A servo motor at a robot's elbow needs protection from splashes and knocks. It is 110 mm square and stands 118 mm out of a flat, seven-sided casting face about 280 by 245 mm; its cable leaves the +x side 87 mm above the face, needs room out to x 110 and turns back down beside the motor into the casting, which is open there. Measured from the motor's axis, M6 threads in the face lie at (−40, −114), (142, 16), (−40, 109) and (−108, 12), a soft gasket squeezed to 2 mm goes between, and 1,000 covers are needed a year.

At 1,000 a year a mould pays for a shell with this outline, and PC-ABS V0 resists knocks and flame. The wall is about 3 mm.

- The shell is 124 mm high. With the 2 mm gasket its roof clears the motor by 124 − 3 + 2 − 118 = 5 mm.
- The sides lean inward all the way up, gently at the rim and more near the top, so the part leaves the mould freely and still clears the cable.
- Open channels run down the sides to four feet 3 mm thick. Short screws reach the face through them, where screws from the roof would be over 120 mm long.
- The 8.5 mm holes take steel bushes, which stop the screws from crushing the plastic and set the gasket's squeeze.
- The gate is on a tab 14 mm wide that stands 1.5 mm out from the rim, so its mark stays off the gasket.

CAD program (build123d, mm):

```python
"""Elbow cover. The motor's axis is x = y = 0; the rim lies on z = 0, which is 2 mm above the casting's face, on the gasket."""

import math
from collections import namedtuple
from build123d import *

Cover = namedtuple("Cover", "sections screws gate")


def polar(radius, angle, centre=(0, 0)):
    return (centre[0] + radius * math.cos(math.radians(angle)), centre[1] + radius * math.sin(math.radians(angle)))


def box(a0, a1, b0, b1, radius):
    """Corners of a rounded rectangle."""
    return [(a0, b0, radius), (a1, b0, radius), (a1, b1, radius), (a0, b1, radius)]


def inset(corners, by):
    """The same anticlockwise corners, moved inward."""
    moved = []
    for before, here, after in zip(corners[-1:] + corners[:-1], corners, corners[1:] + corners[:1]):
        a, b = (Vector(p[1] - q[1], q[0] - p[0]).normalized() for p, q in ((before, here), (here, after)))
        shift = (a + b) * (by / (1 + a.dot(b)))
        moved.append((here[0] + shift.X, here[1] + shift.Y, here[2] and max(here[2] - by, 4)))
    return moved


CENTRE = (0, 0)
DRAFT = 1.5
COVER_WALL = 3
BEVEL_ROUND = 3
CHANNEL_ROUND = 1.5
FOOT_SETBACK = 1
GATE_TAB = (14, 1.5)  # width, and how far it stands out from a cover's rim, so that the gate's vestige lies clear of the gasket
COVER_BUSH = 8.5
TUB = [(-128, -70, 50), (-58, -128, 50), (52, -122, 60), (150, -40, 50), (160, 72, 50), (52, 122, 60), (-112, 122, 50)]
ELBOW_COVER = Cover([(0, inset(TUB, 3)), (45, inset(TUB, 5.5)), (85, inset(TUB, 11)), (118, inset(TUB, 25)), (124, inset(TUB, 34))],
                    [(-40, -114), (142, 16), (-40, 109), (-108, 12)], (0, inset(TUB, 3)[-1][1], 90))


def seat(way, level, spot=CENTRE, turn=0):
    """The place on a face: z points out along way, and x is turned from the first of the other two axes toward the second."""
    along = "XYZ".index(way[1])
    first, second = (Vector(*(float(k == n) for k in range(3))) for n in range(3) if n != along)
    normal = Vector(*(float(k == along) for k in range(3)))
    x, y = polar(1, turn)
    return Plane(normal * level + first * spot[0] + second * spot[1], first * x + second * y, normal * sign(way)).location


def sign(way):
    return 1 if way[0] == "+" else -1


def rounded(corners):
    """For each corner (x, y, radius): the start, middle and end of its arc."""
    arcs = []
    for before, here, after in zip(corners[-1:] + corners[:-1], corners, corners[1:] + corners[:1]):
        tip = Vector(*here[:2])
        a, b = ((Vector(*other[:2]) - tip).normalized() for other in (before, after))
        half = math.acos(a.dot(b)) / 2 if here[2] else 1
        leg = here[2] / math.tan(half)
        arcs.append((tip + a * leg, tip + (a + b).normalized() * (here[2] / math.sin(half) - here[2]) if here[2] else tip, tip + b * leg))
    return arcs


def outline(corners):
    """The face inside rounded corners; a number gives a disc of that diameter."""
    if not isinstance(corners, list):
        return Face(Wire.make_circle(corners / 2))
    arcs, edges = rounded(corners), []
    for corner, arc, following in zip(corners, arcs, arcs[1:] + arcs[:1]):
        if corner[2]:
            edges.append(Edge.make_three_point_arc(*arc))
        edges.append(Edge.make_line(arc[2], following[0]))
    return Face(Wire(edges))


def tapered(corners, height, edge=0, draft=DRAFT):
    """A drafted block that stands on z = 0, with its top edge rounded."""
    with BuildPart() as block:
        extrude(outline(corners), height, taper=draft)
        if edge:
            fillet(block.faces().sort_by(Axis.Z)[-1].edges(), edge)
    return block.part


def lofted(sections, way="+Z", ruled=True):
    """A solid through (level, corners) sections."""
    return Solid.make_loft([seat(way, level) * outline(corners).outer_wire() for level, corners in sections], ruled)


def prism(corners, low, high):
    return Solid.extrude(Pos(0, 0, low) * outline(corners), (0, 0, high - low))


def channels(cover, grow):
    """The open channels down which the screws go."""
    middle = Vector(outline(cover.sections[0][1]).center())
    channel = lofted([(level, box(-half - grow, 60, -half - grow, half + grow, 7.5 + grow)) for level, half in ((-1, 8), (300, 14))])
    turns = [90 * round(math.degrees(math.atan2(y - middle.Y, x - middle.X)) / 90) for x, y in cover.screws]
    return [seat("+Z", 0, spot, turn) * channel for spot, turn in zip(cover.screws, turns)]


def domed(cover, wall):
    """The form that lies so deep under a cover's skin: a flowing loft with a bevel round its top, less the channels, with its edges rounded."""
    top = cover.sections[-1][0]
    sections = [(high - wall * (high / top) ** 4, inset(corners, wall)) for high, corners in cover.sections]
    with BuildPart() as dome:
        add([lofted(sections[:-1], ruled=False), lofted(sections[-2:])])
        fillet([edge for edge in dome.edges() if abs((edge @ 0).Z - (edge @ 1).Z) < 1 < (edge @ 0).Z], BEVEL_ROUND + COVER_WALL - wall)
        for channel in channels(cover, wall):
            add(channel, mode=Mode.SUBTRACT)
            fillet([edge for edge in dome.edges(Select.NEW) if (edge @ 0.5).Z > 1], CHANNEL_ROUND + COVER_WALL - wall)
    return dome.part


def cover_outside(cover):
    wide, proud = GATE_TAB
    with BuildPart() as outside:
        add(domed(cover, 0))
        add(tapered(inset(cover.sections[0][1], FOOT_SETBACK), COVER_WALL))  # the screws' feet
        add(seat("+Z", 0, cover.gate[:2], cover.gate[2]) * tapered(box(-proud, proud, -wide / 2, wide / 2, 1), COVER_WALL))
    return outside.part


def cover_room(cover):
    return domed(cover, COVER_WALL)


def cover_openings(cover):
    return [Pos(x, y) * prism(COVER_BUSH, 0, COVER_WALL) for x, y in cover.screws]


def moulding(outside, room, openings):
    with BuildPart() as cover:
        add(outside)
        add(room, mode=Mode.SUBTRACT)
        add(openings, mode=Mode.SUBTRACT)
    return cover.part


def elbow_cover_forms():
    return cover_outside(ELBOW_COVER), cover_room(ELBOW_COVER), cover_openings(ELBOW_COVER)


result = moulding(*elbow_cover_forms())
```
